Rinse water and drying gas leave a wafer dryer's round bowl along its bottom. We need the channel that collects them and leads them to the drain.

The bowl is 316L, 208 mm inside with a 2 mm wall, and its axis falls 10° toward the back. Take depths from the front plate's face and heights from the axis. The shell has a 40 mm wide slot along its whole bottom. A front ring, 212 across, reaches back to depth 15. The front plate's rear face is at depth 4 and the back wall at 206. The drain hole in that wall is 28.55 across, centred 117.7 below the axis.

A motor 114 in diameter lies parallel to the axis, 45 to the right and 189.5 below, beside the rear half of the channel. To tension its belt it slides up to 6 from there, straight toward the axis or away from it.

Up to 8 L/min of deionised water passes, then warm nitrogen. No water may stand, and no crevice may hold particles. Quantity: 200 a year.

No water may stay behind, so the channel's floor decides the shape. It is a U of 18 mm inner radius whose lowest line lies 132 mm below the axis, level with the bottom of the drain hole (117.7 + 14.3). Over its 202 mm length the bowl's tilt gives it 202 x sin 10° = 35 mm of fall.

It is 2 mm 316L, like the shell it is welded to, so both edges melt evenly and the whole bowl can be electropolished afterwards. The blank is cut by laser and rolled to the U, which leaves no corner inside.

The U is 40 mm wide outside and fills the shell's slot. Its straight legs rise 11.6 mm above the arc's centre and end at the bowl's bore. Over the front 11 mm they are cut 2 mm lower, because there they pass under the thicker front ring.

The outside is 11 mm clear of the motor, and still 5 mm when the motor is slid fully toward the axis.

CAD program (OpenSCAD, mm):

```openscad
// Trough. Origin on the back wall's face (depth 206), at the arc's centre, 114 below the bowl's axis; y points up, z toward the front plate.

$fn = 96;

PLATE_T = 4;
RING_DEPTH = 15;
BOWL_D = 208;
BOWL_WALL = 2;
BOWL_BACK = -206;
TROUGH_R = 18;
TROUGH_Y = -114;
eps = 0.01;

outer = TROUGH_R + BOWL_WALL;
leg = -TROUGH_Y - sqrt(pow(BOWL_D / 2, 2) - pow(TROUGH_R, 2));
notch = -TROUGH_Y - sqrt(pow(BOWL_D / 2 + BOWL_WALL, 2) - pow(TROUGH_R, 2));

module profile() {
    difference() {
        union() {
            circle(outer);
            translate([-outer, 0]) square([2 * outer, leg]);
        }
        circle(TROUGH_R);
        translate([-TROUGH_R, 0]) square([2 * TROUGH_R, outer + eps]);
    }
}

difference() {
    linear_extrude(-BOWL_BACK - PLATE_T) profile();
    // passes under the bowl ring
    translate([-outer - eps, notch, -BOWL_BACK - RING_DEPTH])
        cube([2 * (outer + eps), leg - notch + eps, RING_DEPTH]);
}
```
